- Sliding blade that seals a motor's pockets and takes the oil's push: 207 bar on one side.
- Position: measured from the rotor's axis and mid-plane.
- Rotor: rim at radius 88.9, slot 4.8 wide, free down to radius 67.
- Track: radius 89.15 to 94, climbing at up to 13°, with hollow corners of 15 radius.
- Side plates: 76.2 apart; about 0.1 of total play wanted.
- Two spring buttons push it out, centred 31.55 each side of mid-plane. Their heads are 7.8 across and 2 thick, and bear at radius 83 when the tip is at 94. They must stay at least 2 off the plates.
- Oil at up to 80 °C; rubbing at 300 rpm.
- Quantity: 9,600 a year.

Out on the arc the blade stands 5.1 mm proud. At 4.7 mm thick its bending stress at the rim is 6 × 20.7 × 5.1² / 2 / 4.7², 73 MPa. A height of 17.5 mm keeps 12.4 mm, or 71%, in the slot at that point, and its back is still clear of the slot's bottom on the lands.

The tip radius is 9 mm. Contact stays on the crown up to asin(2.35 / 9), 15°, above the steepest climb; with 12 mm it would reach only 11° and run on an edge.

Wear decides for O1 tool steel. The profile is laser-cut from plate, hardened, then ground on faces, ends and tip, to 76.1 mm long.

Notches in the back corners, 6.5 mm deep, take the buttons. A lip 2.2 mm thick and 1.8 high at each end keeps the heads off the plates. The notch corners are rounded at 1 mm.

The model, in CadQuery:

```python
"""Rotor vane."""

import math

import cadquery as cq

STATOR_L = 76.2
END_PLAY = 0.1
ROTOR_L = STATOR_L - END_PLAY
VANE_T = 4.7
TIP_R = 9
VANE_H = 17.5
STEP_L = 12
STEP_H = 6.5
STEP_R = 1
LIP_T = 2.2
LIP_H = 1.8


def vane(height, thickness, tip_r):
    """A blade along z with its rounded tip at x = 0."""
    shoulder = math.sqrt(tip_r**2 - (thickness / 2) ** 2) - tip_r
    return (
        cq.Workplane("XY")
        .moveTo(-height, -thickness / 2)
        .lineTo(shoulder, -thickness / 2)
        .threePointArc((0, 0), (shoulder, thickness / 2))
        .lineTo(-height, thickness / 2)
        .close()
        .extrude(ROTOR_L / 2, both=True)
    )


pockets = (
    cq.Workplane("XZ", origin=(-VANE_H, 0, 0))
    .rarray(1, ROTOR_L - STEP_L - LIP_T, 1, 2)
    .rect(2 * STEP_H, STEP_L - LIP_T)
    .extrude(VANE_T, both=True)
    .edges("|Y")
    .fillet(STEP_R)
)
end_steps = (
    cq.Workplane("XZ", origin=(-VANE_H, 0, 0))
    .rarray(1, ROTOR_L, 1, 2)
    .rect(2 * (STEP_H - LIP_H), 2 * STEP_L)
    .extrude(VANE_T, both=True)
)

result = vane(VANE_H, VANE_T, TIP_R).cut(pockets).cut(end_steps)
```
